- Does two jobs at the front right arm's hinge on a drone: holds the spring wire that keeps a lock sleeve from unscrewing, and stops the arm when folded.
- Datum: the hinge's butt plane and the arm's axis; inboard is towards the aircraft.
- It sits on a 44 mm round fitting, which swells to a 50 mm thread from 27 mm inboard outward. The fitting has a 3.3 mm rivet hole on top, 35.5 mm inboard.
- The sleeve, 56 mm across, starts 23 mm inboard and turns freely.
- The wire is 1.6 mm thick. Its straight leg lies parallel to the arm, 31.7 mm below the axis, and needs 14 mm of hold.
- The hinge pin is upright, 17 mm to the right. The moving half has a 47.9 mm round nose and must stop at 105 degrees.
- Load at the stop: a 50 N push on the folded arm, 305 mm from the pin, is about 765 N at 19.9 mm.
- Outdoors; 60 a year.

Sixty pieces with a ring, a clamp, a wire seat and a slanted stop don't pay for a mould, and milling would take many set-ups. Laser-sintered PA12 gives the shape in one go.

A 50 mm ring, 17 mm wide, grips the 44 mm fitting. It is slit on the right, where an M4 bolt draws it together. The stop's root bridges the outer 4 mm of the slit, so the ring grips mainly on its inboard side. One rivet at the top keeps it from creeping round. A lug below holds the wire; its 1.8 mm seat is drilled after sintering, since the wire is glued in with little play.

The stop is a nose, 8 mm wide and 16 mm high. It begins 31 mm from the axis and so passes the sleeve with 3 mm to spare. Its end is cut 15 degrees off square, to lie along the moving half at 105 degrees. That half is round, and bevelled from 23.5 mm along it, so the two touch only on a line about 7 mm long. With a stiffness of 1700 MPa the PA12 flattens there to a band about 2.5 mm wide, and the 765 N gives about 42 MPa of pressure on average and 53 MPa at the middle. A line contact starts to dent at about 1.7 times the yield stress, or 80 MPa for PA12 at 48 MPa, so the end holds. The bending at the root is 20 MPa.

The model, in CadQuery:

```python
"""Rest catch. The front right arm's sleeve catch, with a nose that stops the hinge's moving half when that arm is folded.

X runs outboard along the arm's axis from the ring's inboard face, which lies 44 mm inboard of the butt plane; Y is left and Z up.
"""

import math
import cadquery as cq

CLEAR = {3: 3.4, 4: 4.5, 5: 5.5}
RIVET_HOLE = 3.3
GLUE_PLAY = 0.2
SLIDE_PLAY = 0.1
LEAD_IN = 0.5
SLIT = 1.5
FOLD_R = 345
FITTING_D = 44
NOSE_D = 48
PIN_Y = 17
FOLD_BACK = 105
SLEEVE_D = 56
FLUTE_DEPTH = 1
CATCH_R, CATCH_W, CATCH_D, CATCH_REACH, CATCH_H, CATCH_BOLT_Y = 301, 17, 50, 42, 34, 35
REST_Y, REST_H = (31, 39), 16  # the nose on the front right catch that its folded arm stops on
PAWL_D, PAWL_SEAT, PAWL_LUG = 1.6, 14, 8  # spring wire that rises into a flute from below
PAWL_LEGS = (32, 10, 7)
PAWL_DIP = 20
PAWL_BEND = 4
PAWL_R = (SLEEVE_D / 2 - FLUTE_DEPTH + PAWL_D / 2 + PAWL_LEGS[1] * math.sin(math.radians(PAWL_DIP))
          + 2 * PAWL_BEND * (1 - math.cos(math.radians(PAWL_DIP))))
NOSE_R = (NOSE_D - SLIDE_PLAY) / 2


def make_sleeve_catch():
    clamp = (
        cq.Workplane("XY", origin=(CATCH_W / 2, -CATCH_REACH / 2, 0))
        .box(CATCH_W, CATCH_REACH, CATCH_H)
        .edges("|Z").fillet(4)
    )
    lug = (
        cq.Workplane("YZ", origin=(0, 0, PAWL_LUG / 2 - PAWL_R))
        .rect(PAWL_LUG, 2 * PAWL_LUG)
        .extrude(CATCH_W)
        .edges("|X").fillet(3)
    )
    slit = cq.Workplane("XY", origin=(CATCH_W / 2, -CATCH_REACH / 2, 0)).box(CATCH_W, CATCH_REACH, SLIT)
    bolt = (
        cq.Workplane("XY", origin=(CATCH_W / 2, -CATCH_BOLT_Y, -CATCH_H / 2))
        .circle(CLEAR[4] / 2)
        .extrude(CATCH_H)
    )
    rivet = cq.Workplane("XY", origin=(CATCH_W / 2, 0, 0)).circle(RIVET_HOLE / 2).extrude(CATCH_D)
    pawl = (
        cq.Workplane("YZ", origin=(CATCH_W, 0, -PAWL_R))
        .circle((PAWL_D + GLUE_PLAY) / 2)
        .extrude(-PAWL_SEAT)
    )
    return (
        cq.Workplane("YZ")
        .circle(CATCH_D / 2)
        .extrude(CATCH_W)
        .union(clamp)
        .union(lug)
        .cut(cq.Workplane("YZ").circle(FITTING_D / 2).extrude(CATCH_W))
        .faces(">X")
        .edges(cq.selectors.RadiusNthSelector(1))  # the bore's mouth, between the lug's corners and the ring's rim
        .chamfer(LEAD_IN)
        .cut(slit)
        .cut(bolt)
        .cut(rivet)
        .cut(pawl)
    )


fold = math.radians(FOLD_BACK)
face = [(FOLD_R - CATCH_R + ((y - PIN_Y) * math.cos(fold) + PIN_Y - NOSE_R) / math.sin(fold), -y) for y in REST_Y]
nose = (
    cq.Workplane("XY")
    .polyline([*face, *((CATCH_W - 4, -y) for y in REST_Y[::-1])])
    .close()
    .extrude(REST_H / 2, both=True)
)

result = make_sleeve_catch().union(nose)
```
